This link joins a robot's wrist-bend reducer to the fork that carries the tool. It must be light, as it hangs at the end of the arm.

Zero is the bend axis. The reducer's output face has a 150 mm spigot that stands 6 mm proud of its case. It has twelve M10 threads on a 112 mm circle, the first 15° from the line toward the fork, and a 6 mm diamond pin on that line at 56 mm radius. In the same plane the aluminium fork offers a flat pad from 116 to 186 mm out. The pad is 92 mm wide at its near end and 132 mm from 150 mm on, with deep metal behind. The fork's other side hangs on its own bearing, which your part must not strain. Peak torque is 1,960 N m, in both directions. We make 1,500 a year.

Both faces lie in one plane, so the link can be a flat plate: 22 mm thick, round with 94 mm radius at the reducer, and tapering to 136 mm wide at the fork's far end. In the neck between the screw groups, about 170 mm wide at its narrowest, 1,960 N m bends it with about 19 MPa, which cast A356 carries. Sand casting gives the outline, and only faces and holes are machined.

A raised ring, 4 mm high and bored to 150 mm, centres the plate on the reducer's spigot and stays 2 mm off the case. Twelve M10 screws at 38 kN, less 5 % for bedding-in, hold by friction: 12 x 36 kN x 0.15 x 0.056 m = 3,600 N m, 1.8 times the peak.

Six M12 screws go into the fork. All heads sit on washers in counterbores 8 mm deep, which leaves 14 mm of grip. Two 12 mm dowel holes are reamed through plate and fork together at assembly, with the fork hanging on its bearing, so the joint locks where the bearing wants it.

The model, in FreeCAD:

```python
"""Wrist cheek. The y axis is the bend axis, and x points toward the fork. The faces of reducer and fork lie at y = -134, and the plate's thickness goes from there toward -y."""

import math
import FreeCAD as App
import Part
from FreeCAD import Vector

WRIST_LENGTH = 240
CLEAR = {3: 3.4, 4: 4.5, 5: 5.5, 6: 6.6, 8: 9, 10: 11, 12: 13.5, 16: 17.5, 20: 22}
LEAD_IN, REGISTER, DRAFT = 1, 4, 1.5
WASHERS = {10: (10.5, 20, 2), 12: (13, 24, 2.5), 16: (17, 30, 3), 20: (21, 37, 3)}
LARGE_PIN = 12
SMALL_PIN = 6


def circle_of(pcd, count, start=0):
    return [polar(pcd / 2, start + 360 * k / count) for k in range(count)]


def polar(radius, angle):
    return radius * math.cos(math.radians(angle)), radius * math.sin(math.radians(angle))


def between(spots):
    """On a circle of holes, half way from the last to the first."""
    middle = (Vector(*spots[0], 0) + Vector(*spots[-1], 0)).normalize() * math.hypot(*spots[0])
    return middle.x, middle.y


REDUCER_5_FACE = 150
REDUCER_5_OUTPUT_HOLES = circle_of(112, 12, 15)
REDUCER_6_FLANGE = 30
BEND_FACE = -134
FORK_HALF = 68
FLANGE_THICKNESS = 18
FLANGE_FACE = WRIST_LENGTH - FLANGE_THICKNESS
FORK_FACE = FLANGE_FACE - REDUCER_6_FLANGE
CHEEK_RADIUS, CHEEK_THICKNESS, CHEEK_GRIP = 94, 22, 14
CHEEK_SCREWS = [(x, side * z) for x, z in ((131, 27), (150, 48), (165, 20)) for side in (-1, 1)]
CHEEK_DOWELS = [(173, side * 52) for side in (-1, 1)]


def sketch(points, y, inset=0):
    """A closed outline of lines and arcs."""
    spots, turns, edges = [Vector(p[0], y, p[1]) for p in points], [], []
    for k, point in enumerate(points):
        here, size = spots[k], point[2]
        back = (spots[k - 1] - here).normalize()
        on = (spots[(k + 1) % len(spots)] - here).normalize()
        half = back.getAngle(on) / 2
        run = size / math.tan(half)
        centre = here + (back + on).normalize() * (size / math.sin(half))
        turns.append([centre + (p - centre).normalize() * (size - inset)
                      for p in (here + back * run, here, here + on * run)])
    for k, (start, crown, end) in enumerate(turns):
        following = turns[(k + 1) % len(turns)][0]
        edges.append(Part.Arc(start, crown, end).toShape())
        edges.append(Part.LineSegment(end, following).toShape())
    return Part.Wire(edges)


def boss(d, y0, y1):
    """A cast boss, drafted from y0 toward y1."""
    height = y1 - y0
    foot = d / 2 + height * math.tan(math.radians(DRAFT))
    return Part.makeCone(foot, d / 2, height, Vector(0, y0, 0), Vector(0, 1, 0))


def seat(d, mouth, floor, lead_in=LEAD_IN):
    """A bore with a lead-in at its mouth."""
    step = mouth - lead_in
    bore = Part.makeCylinder(d / 2, step - floor, Vector(0, floor, 0), Vector(0, 1, 0))
    return bore.fuse(Part.makeCone(d / 2, d / 2 + lead_in, lead_in, Vector(0, step, 0), Vector(0, 1, 0)))


def slab(points, y0, y1, draft, edge):
    """Extrudes an outline from y0 to y1, with draft, and a radius round its far face."""
    inset = abs(y1 - y0) * math.tan(math.radians(draft))
    solid = Part.makeLoft([sketch(points, y0), sketch(points, y1, inset)], True, True)
    return solid.makeFillet(edge, [e for e in solid.Edges if abs(e.CenterOfMass.y - y1) < 1e-3])


def drilled(spots, d, y0, y1, counterbore=None):
    """Through holes from y0 to y1; a counterbore is (diameter, depth)."""
    cutters = []
    for x, z in spots:
        mouth = Vector(x, y0, z)
        cutters.append(Part.makeCylinder(d / 2, y1 - y0, mouth, Vector(0, 1, 0)))
        if counterbore:
            cutters.append(Part.makeCylinder(counterbore[0] / 2, counterbore[1], mouth, Vector(0, 1, 0)))
    return cutters


def pin_hole(spot, d, y):
    """Blind hole for a locating pin, from y toward -y."""
    x, z = spot
    depth, way = d + 1, Vector(0, -1, 0)
    hole = Part.makeCylinder(d / 2, depth, Vector(x, y, z), way)
    return hole.fuse(Part.makeCone(d / 2, 0, 0.3 * d, Vector(x, y - depth, z), way))


r, end = CHEEK_RADIUS, FORK_FACE - 6
outer = BEND_FACE - CHEEK_THICKNESS

cheek = slab([(-r, -r, r - 1), (80, -r, 100), (end, -FORK_HALF, 14), (end, FORK_HALF, 14), (80, r, 100), (-r, r, r - 1)], BEND_FACE, outer, draft=DRAFT, edge=6)
cheek = cheek.fuse(boss(2 * r - 22, BEND_FACE, BEND_FACE + REGISTER))
cheek = cheek.cut(seat(REDUCER_5_FACE, BEND_FACE + REGISTER, BEND_FACE))

cutters = []
for d, spots in ((10, REDUCER_5_OUTPUT_HOLES), (12, CHEEK_SCREWS)):
    cutters += drilled(spots, CLEAR[d], outer, BEND_FACE, (WASHERS[d][1] + 1, CHEEK_THICKNESS - CHEEK_GRIP))
cutters += drilled(CHEEK_DOWELS, LARGE_PIN, outer, BEND_FACE)
cutters.append(pin_hole(between(REDUCER_5_OUTPUT_HOLES), SMALL_PIN, BEND_FACE))

result = cheek.cut(cutters).removeSplitter()
Part.show(result)
```
